The side of a robot's wrist has an opening through which its mitre gears are fitted, and we need the cover for it. Datum: the floor of a round recess, 120 mm across and 5 deep, in the wrist's aluminium side. Inside it is a chamber of 84 mm bore, full of grease; the gears come within 7 mm below the datum. Six M5 threads, 10 deep, lie on a circle of 102. The chamber is filled here through a standard M6 grease nipple with a 5.5 mm thread, while an outlet elsewhere stands open, so there is hardly any pressure. The wrist swings past fixtures and hands, so screw heads should not catch. Protection IP65, with liquid gasket on the joint. Twenty a year.

With no pressure and no load to speak of, this is a plain disc, and its thickness comes from the screws. An M5 head is 5 mm high and is sunk flush; another 5 mm stays under it, so the lid is 10 mm thick. It stands 5 mm out of its recess, with a 2 mm chamfer round the edge so that it doesn't catch.

The disc is 119.9 mm across, an easy fit in the recess. It rests on a ring 18 mm wide round the chamber, with the six screws in the middle of that ring, which gives the gasket an even seat on both sides.

The nipple's M6 thread goes through the centre. The lid is thicker than the thread is long, so nothing reaches toward the gears.

It is turned from 6061-T6, which is light at the end of an arm, then drilled and tapped.

CAD program (CadQuery, mm):

```python
"""Wrist lid. z points out of the wrist, and the recess's floor, on which the lid lies, is at z = 116."""

import cadquery as cq

SCREW_CLEAR, SCREW_SINK = 5.5, 10
LID_D, LID_Y = 120, (116, 126)

lid = (
    cq.Workplane("XY", origin=(0, 0, LID_Y[0]))
    .circle((LID_D - 0.1) / 2)
    .extrude(LID_Y[1] - LID_Y[0])
    .faces("<Z").edges().chamfer(0.5)
    .faces(">Z").edges().chamfer(2)
)

lid = (
    lid.faces(">Z").workplane(origin=(0, 0, LID_Y[1]))
    .polarArray(102 / 2, 30, 360, 6)
    .cboreHole(SCREW_CLEAR, SCREW_SINK, 5)
    .faces(">Z").workplane(origin=(0, 0, LID_Y[1]))
    .hole(6)
)

result = lid
```
